Job: turn a thread reel forward each time a rack passes, and let it stand while the rack returns. The pinion shares the reel's axle and rests on the reel; heights are from that face, in mm.
- Rack: module 0.5, 20 degrees, pitch line 3.5 from the axle's centre, addendum 0.6, teeth thinned by 0.08 for backlash, heights 1.9 to 3.8, stroke 8 each way.
- Reel: a ring with 20 inward ratchet teeth between radii 3.7 and 4.0, heights 0 to 1.7. It must advance six teeth a stroke, anticlockwise seen from above, against 10 N mm.
- Axle: 2.8 across here, tapering half a degree a side upward.
- Ceiling at 3.8.
- Rack and reel are both acetal.
- Hundreds of thousands of strokes are not needed: about 550 in a life.
- Yearly need: 200,000.

A pitch line at 3.5 mm and module 0.5 make 14 teeth. The 8 mm stroke turns them 131 degrees. I leave 8 degrees between a resting pawl and its tooth, so 123 remain, enough for six steps of 18 degrees.

Gear and pawls are one PA6 moulding, so it runs against the acetal rack and reel without pairing acetal with itself. Two pawls sit opposite each other, which balances their push on the axle. Each is a curved arm 0.6 mm thick that follows the ring for about 5 mm. To skip a tooth it bends in by 0.28 mm, a strain of roughly 1.5 x 0.6 x 0.28 / 5² = 1%.

The pawls lie between heights 0.2 and 1.3, inside the ring. The gear starts at 2.1, clear of the ring's top by 0.4 mm, and ends 0.2 mm under the ceiling. Two slides form the gap between them.

The model, in FreeCAD:

```python
"""Pinion."""

from math import acos, cos, degrees, radians, sin, tan

import FreeCAD as App
import Part
from FreeCAD import Vector

DRAFT = 0.5
SLOPE = tan(radians(DRAFT))
PLAY = 0.1  # a side, on what slides or turns
THIN = 0.8  # the reel's flanges, below the pinion
AXLE_D = 2.9
MODULE = 0.5
TEETH = 14
PRESSURE_ANGLE = 20
RACK_ADDENDUM = 0.6
RING_R = 4
WHEEL_H = 1.3
WINDING_H = 3.5
PAWL_R, PAWL_T, PAWL_H = 3.1, 0.6, 1.1
PAWL_ROOT = 10
PAWL_KNEE = 94
PAWL_TIP = 108
PINION_HUB_R, PAWL_TOP, GEAR_Z, GEAR_H = 2.1, 1.3, 2.1, 1.5
RING_Z = WHEEL_H + WINDING_H + 2 * THIN
PITCH_R = MODULE * TEETH / 2


def polar(r, angle, z):
    return Vector(r * cos(radians(angle)), r * sin(radians(angle)), z)


base, root, tip = PITCH_R * cos(radians(PRESSURE_ANGLE)), PITCH_R - RACK_ADDENDUM - PLAY, PITCH_R + MODULE
involute = {r: degrees(tan(acos(base / r)) - acos(base / r)) for r in (base, PITCH_R, tip)}
flank = [polar(r, 90 / TEETH + involute[PITCH_R] - angle, GEAR_Z) for r, angle in involute.items()]
opposite = [Vector(p.x, -p.y, p.z) for p in flank]
inside, outside = PAWL_R - PAWL_T / 2, PAWL_R + PAWL_T / 2
heel, middle = PAWL_ROOT - 18, PAWL_TIP / 2

pawl_z = PAWL_TOP - PAWL_H
foot = [
    polar(inside, PAWL_ROOT, pawl_z),
    polar(PINION_HUB_R - 0.2, PAWL_ROOT + 8, pawl_z),
    polar(PINION_HUB_R - 0.2, heel - 6, pawl_z),
    polar(outside, heel, pawl_z),
]
end = [
    polar(outside, PAWL_KNEE, pawl_z),
    polar(RING_R - 0.02, PAWL_TIP, pawl_z),
    polar(PAWL_R, PAWL_TIP, pawl_z),
    polar(inside, PAWL_KNEE, pawl_z),
]
pawl_wire = Part.Wire(
    Part.makePolygon(foot).Edges
    + [Part.Arc(foot[-1], polar(outside, middle, pawl_z), end[0]).toShape()]
    + Part.makePolygon(end).Edges
    + [Part.Arc(end[-1], polar(inside, middle, pawl_z), foot[0]).toShape()]
)
pawl = Part.Face(pawl_wire).extrude(Vector(0, 0, PAWL_H))

tooth_root = [
    flank[0],
    Vector(root - 0.2, 0.7 * flank[0].y, GEAR_Z),
    Vector(root - 0.2, 0.7 * opposite[0].y, GEAR_Z),
    opposite[0],
]
tooth_wire = Part.Wire(
    Part.makePolygon(tooth_root).Edges
    + [
        Part.Arc(opposite[0], opposite[1], opposite[2]).toShape(),
        Part.LineSegment(opposite[2], flank[2]).toShape(),
        Part.Arc(flank[2], flank[1], flank[0]).toShape(),
    ]
)
tooth = Part.Face(tooth_wire).extrude(Vector(0, 0, GEAR_H))

axis = Vector(0, 0, 1)
gear = Part.makeCylinder(root, GEAR_H, Vector(0, 0, GEAR_Z))
gear = gear.multiFuse(
    [tooth.rotated(Vector(), axis, 180 / TEETH - 90 + i * 360 / TEETH) for i in range(TEETH)]
).removeSplitter()

bore_r = AXLE_D / 2 + PLAY - RING_Z * SLOPE
bore_h = GEAR_Z + GEAR_H
bore = Part.makeCone(bore_r, bore_r - bore_h * SLOPE, bore_h)

hub = Part.makeCylinder(PINION_HUB_R, GEAR_Z)
result = hub.multiFuse([pawl, pawl.rotated(Vector(), axis, 180), gear]).cut(bore).removeSplitter()
Part.show(result)
```
